A magnet rotor of 0.46 kg turns at 3,000 rpm and has to be balanced by taking metal away, but its magnets and laminations may not be drilled. One ring at each end of the core gives that metal, up to 6 g mm at each end. It sits on a 16 mm ground steel shaft without turning or creeping, and lies against the core's end, where the magnets fill the radii from 15.5 to 18 mm; it should stop them from moving endways and not draw off their flux. The winding around it leaves a 37.8 mm bore, and the rear bearing starts 4 mm behind the core, in a fixed hub 34.6 mm across that starts at 3.5 mm. Yearly need: 80,000.

Steel across the magnets' ends would short their flux, so the ring is brass. C360 also turns and drills fast, which suits a part that is cut from bar and drilled again on the balancing machine.

At 34 mm across, it covers 1.5 mm of the magnets' 2.5 mm height and clears the winding by 1.9 mm. It is 2.5 mm wide, which leaves 1.5 mm to the bearing and 1 mm to the bearing's hub. The laminations lie right behind the ring, so its holes must be blind. A 4 mm drill with a 118° point, stopped with its tip 2.2 mm deep at a radius of 14 mm, leaves 0.3 mm of brass and removes 0.15 g, or 2.1 g mm. Four such holes side by side, 5 mm apart, add up to 7.7 g mm, so they do the 6 g mm.

The bore is 15.96 mm, 0.04 mm under the shaft. Warmed by 200 K it opens by 16 x 20.5e-6 x 200 = 0.066 mm, slips on, and grips when cold without key or glue. A 0.5 mm chamfer on one side of the bore leads it on.

The part in build123d (millimetres):

```python
"""Balance ring. It goes on warm, and is drilled as the rotor's balance needs."""

from build123d import *

SHAFT_D = 16
BALANCE = (34, 2.5)
PRESS = 0.04


def profile(corners, plane=Plane.XY):
    """A sketch through corners (x, y), or (x, y, radius) where they are rounded."""
    with BuildSketch() as sketch:
        Polygon(*[c[:2] for c in corners], align=None)
        for radius in {c[2] for c in corners if len(c) > 2 and c[2]}:
            spots = [Vector(*c[:2]) for c in corners if c[2:] == (radius,)]
            fillet([v for v in sketch.vertices() if any((v.center() - s).length < 1e-6 for s in spots)], radius)
    return plane * sketch.sketch


def spun(corners, mode=Mode.ADD):
    """Corners (radius, z) revolved about Z."""
    revolve(profile(corners, Plane.XZ), Axis.Z, mode=mode)


bore, outside, wide = (SHAFT_D - PRESS) / 2, BALANCE[0] / 2, BALANCE[1]
with BuildPart() as disc:
    spun([(bore, 0), (outside, 0), (outside, wide - 0.3), (outside - 0.3, wide), (bore + 0.5, wide), (bore, wide - 0.5)])

result = disc.part
```
